- Takes the feed drive off a lathe spindle, forward and reverse, and holds two bearings apart.
- Datum: the face of the rear bearing's inner ring (100 bore, 116 outside). The next bearing's inner ring begins at 89 mm. The spindle between them is plain, 100 mm, and its end nuts press the rings together, but only as hard as the preload of the spindle's taper bearings, of which the next bearing is one.
- Forward: a 60-tooth module 1.5 wheel, 12 wide, centred at 26.3 mm, axis 120 mm away.
- Reverse: a 60-tooth idler, 10 wide, centred at 77.6 mm, axis 101.5 mm away; it drives a 45-tooth wheel on the same shaft.
- That shaft must turn 5/3 times as fast as the spindle both ways.
- Out of mesh, the 60-tooth wheel passes 73 mm from the spindle axis.
- Torque up to 56 N m; 2,000 rpm; oil splash. 300 a year.

The ratio fixes both rows of teeth: 60 x 5/3 = 100 for forward, and 45 x 5/3 = 75 for reverse, since an idler does not change the ratio. Both are cut on one 89 mm sleeve, which is also the bearing spacer, so no separate ring is needed.

Each row is 12 mm wide. In reverse the tooth force is 56 N m / 56 mm = 1,000 N, roughly 130 N/mm² at the tooth root, which suits 16MnCr5.

The sleeve is 116 mm outside at the rear, like the bearing ring it meets. Near the small row it drops to 108 mm, just below the tooth roots, so the hob runs out freely.

That leaves a 4 mm wall over the 100 mm bore, too thin for a keyway. One M8 set screw in the thicker part drives it instead. The spindle nuts also hold the sleeve between the bearing rings, but only with the taper bearings' preload, so their grip is not counted. At the spindle's surface the torque makes 56 N m / 50 mm = 1,120 N. Tightened to 16 N m, the screw presses with about 16 / (0.2 x 0.008) = 10,000 N; with friction of 0.12 under its point and again on the far side of the bore, that holds 2,400 N.

The model, in CadQuery:

```python
"""Spindle feed gear. z runs along the spindle toward its nose; the rear bearing's ring, the datum, lies at z = -52."""

import math
import cadquery as cq


def polar(radius, angle):
    return radius * math.cos(math.radians(angle)), radius * math.sin(math.radians(angle))


BACKLASH = 0.12
HEAD_ROOM_X = (189, 510)
MID_WALL_X = (280, 316)
FEED_MODULE = 1.5
FEED_W = 12
GROOVE_W = 12.4
CRANK_R = 36
LEVER_SWING = 44
SHIFT = CRANK_R * math.sin(math.radians(LEVER_SWING / 2))
SLIDER_HALF = GROOVE_W / 2 + FEED_W
TWIN_HALF = SLIDER_HALF + SHIFT
LEVER_X = {"reverse lever": 241}


def tooth_outline(workplane, module, count):
    """Involute teeth of 20 degrees, one of them on +x."""
    pitch, pressure = module * count / 2, math.radians(20)
    thick = module * math.pi / 2 - BACKLASH
    base, tip, root = pitch * math.cos(pressure), pitch + module, pitch - 1.25 * module

    def half(r):
        roll = math.acos(min(base / r, 1))
        return math.degrees(thick / (2 * pitch) + math.tan(pressure) - pressure - math.tan(roll) + roll)

    sketch = workplane.moveTo(*polar(root, -half(root)))
    for k in range(count):
        angle = 360 * k / count
        sketch = (
            sketch
            .threePointArc(polar(pitch, angle - half(pitch)), polar(tip, angle - half(tip)))
            .lineTo(*polar(tip, angle + half(tip)))
            .threePointArc(polar(pitch, angle + half(pitch)), polar(root, angle + half(root)))
        )
        if k < count - 1:
            sketch = sketch.lineTo(*polar(root, angle + 360 / count - half(root)))
    return sketch.close()


def teeth(module, count, span):
    workplane = cq.Workplane("XY", origin=(0, 0, span[0]))
    return tooth_outline(workplane, module, count).extrude(span[1] - span[0])


span = (HEAD_ROOM_X[0] - LEVER_X["reverse lever"], MID_WALL_X[1] - 38 - LEVER_X["reverse lever"])

hub = (
    cq.Workplane("XY")
    .circle(116 / 2)
    .extrude(span[0])
    .union(cq.Workplane("XY").circle(108 / 2).extrude(span[1]))
    .faces("<Z or >Z")
    .edges()
    .chamfer(0.5)
)

gear = (
    hub
    .union(teeth(FEED_MODULE, 100, (-TWIN_HALF, FEED_W - TWIN_HALF)))
    .union(teeth(FEED_MODULE, 75, (TWIN_HALF - FEED_W, TWIN_HALF)))
    .cut(cq.Workplane("XY", origin=(0, 0, span[0])).circle(100 / 2).extrude(span[1] - span[0]))
    .cut(cq.Workplane("XZ", origin=(0, 0, -10)).circle(8 / 2).extrude(-60))
)

result = gear
```
